Two horizontal rails of 19.05 mm square tube, with 1.5 mm corner radii, run one above the other along the side of a car's cargo basket, 87.9 mm apart between facing surfaces. This part joins them near the basket's outer end, centred 485 mm out from the upright face that the lower rail's ends are welded to, where both rails are straight from 140 to 550 mm, and it may not stand proud of their outside. Under the worst road load the rails try to slide past each other lengthwise with about 5 kN, shared with a turned-down rail end and an end post; 80,000 are needed a year, for outdoor use.

Sheet set flush with the rails' outside would rest its edge on their rounded corners, where there is little to weld to. So the plate is a shallow channel: a lip at the top and one at the foot turn 10 mm inward and lie on the rails' flats.

Its height is the 87.9 mm between the rails. The width of 50 mm gives it stiffness against the sliding. If it takes a third of the 5 kN, the moment at each end is 1.7 kN × 44 mm = 75 N m. Over 0.79 cm³ that is about 95 MPa, which mild steel S235 bears.

The sheet is 1.9 mm thick. At 80,000 a year a die pays, so the plate is stamped from strip with both lips formed in the same tool, at an inside radius of 1.6 mm, near one thickness. Top and bottom are alike, so it can't be fitted upside down. It is powder coated after welding.

The model, in CadQuery:

```python
"""Side plate. Lies on its face; the lips are welded to the rails."""

import cadquery as cq

BASKET_H = 126
TUBE = 19.05
SHEET, SHEET_R = 1.9, 1.6  # thickness, inside bend radius
PLATE_W = 50
PLATE_LIP = 10
RISE = BASKET_H - TUBE  # between the rails' centre lines
POST_H = RISE - TUBE


def channel(length, width, height):
    """Bent sheet: the web's outside lies on the XY plane, the flanges rise from it."""
    inside = (
        cq.Workplane("XY", origin=(0, 0, SHEET))
        .box(length, width - 2 * SHEET, height - SHEET, centered=(True, True, False))
        .edges("|X and <Z")
        .fillet(SHEET_R)
    )
    return (
        cq.Workplane("XY")
        .box(length, width, height, centered=(True, True, False))
        .edges("|X and <Z")
        .fillet(SHEET_R + SHEET)
        .cut(inside)
    )


plate = channel(PLATE_W, POST_H, PLATE_LIP)  # the top lip is like the bottom one

result = plate
```
